One pin per robot, 200 a year, ties a spring balancer's rod to the cast iron crank of the lower arm.

The rod ends in a spherical bearing whose ball has a 40 bore and is 28 wide. Take its middle as zero. The crank's face meets the ball at -14, and a socket of 40 bore runs from there to -59. An M16 thread continues on the same axis from the socket's floor (all in mm).

The rod pulls square to the pin, and never pushes, with 13.7 to 33.3 kN as the arm moves. All turning must happen inside the spherical bearing: the ball may not creep on the pin or on the crank. The pin is fitted and removed from the open side, with the balancer's load taken off first. The shop air carries dust and spatter.

The pin is held at one end only, so bending at the crank's face decides it. The pull acts 14 mm out: 33.3 kN x 14 mm = 466 N m. The 40 mm pin with its bore has a section modulus of 6,050 mm³, which gives 77 MPa. That is comfortable for 42CrMo4 bar, turned as sold with no heat treatment.

A 17.5 bore right through takes one long M16 screw into the crank. The head, 48 across and 8 thick, presses the ball against the crank's face and so keeps it from creeping.

For that the pin must not bottom first. It ends at -58, 1 mm short of the socket's floor, and all the clamping force goes through the ball. The shank is 0.05 under the bores, so it slides in and out by hand once the springs are held.

CAD program (CadQuery, mm):

```python
"""Balancer pin."""

import cadquery as cq

CLEARANCE = {3: 3.4, 4: 4.5, 5: 5.5, 6: 6.6, 8: 9, 10: 11, 12: 13.5, 16: 17.5}  # ISO 273 medium
PLAY = 0.05  # a pilot or journal is this much under its bore
LEAD_IN = 0.5

PIN_D = 40
BALL_WIDTH = 28
PIN_HEAD, PIN_SOCKET = 8, 45
PIN_SCREW_D = 16

PIN_Z = (1 - BALL_WIDTH / 2 - PIN_SOCKET, BALL_WIDTH / 2 + PIN_HEAD)

head = (
    cq.Workplane("XY", origin=(0, 0, BALL_WIDTH / 2))
    .circle((PIN_D + 8) / 2)
    .extrude(PIN_HEAD)
    .edges("%CIRCLE")
    .chamfer(LEAD_IN)
)

result = (
    cq.Workplane("XY", origin=(0, 0, PIN_Z[0]))
    .circle((PIN_D - PLAY) / 2)
    .extrude(BALL_WIDTH / 2 - PIN_Z[0])
    .faces("<Z")
    .edges()
    .chamfer(LEAD_IN)
    .union(head)
    .faces(">Z")
    .workplane(origin=(0, 0, PIN_Z[1]))
    .hole(CLEARANCE[PIN_SCREW_D])
)
```
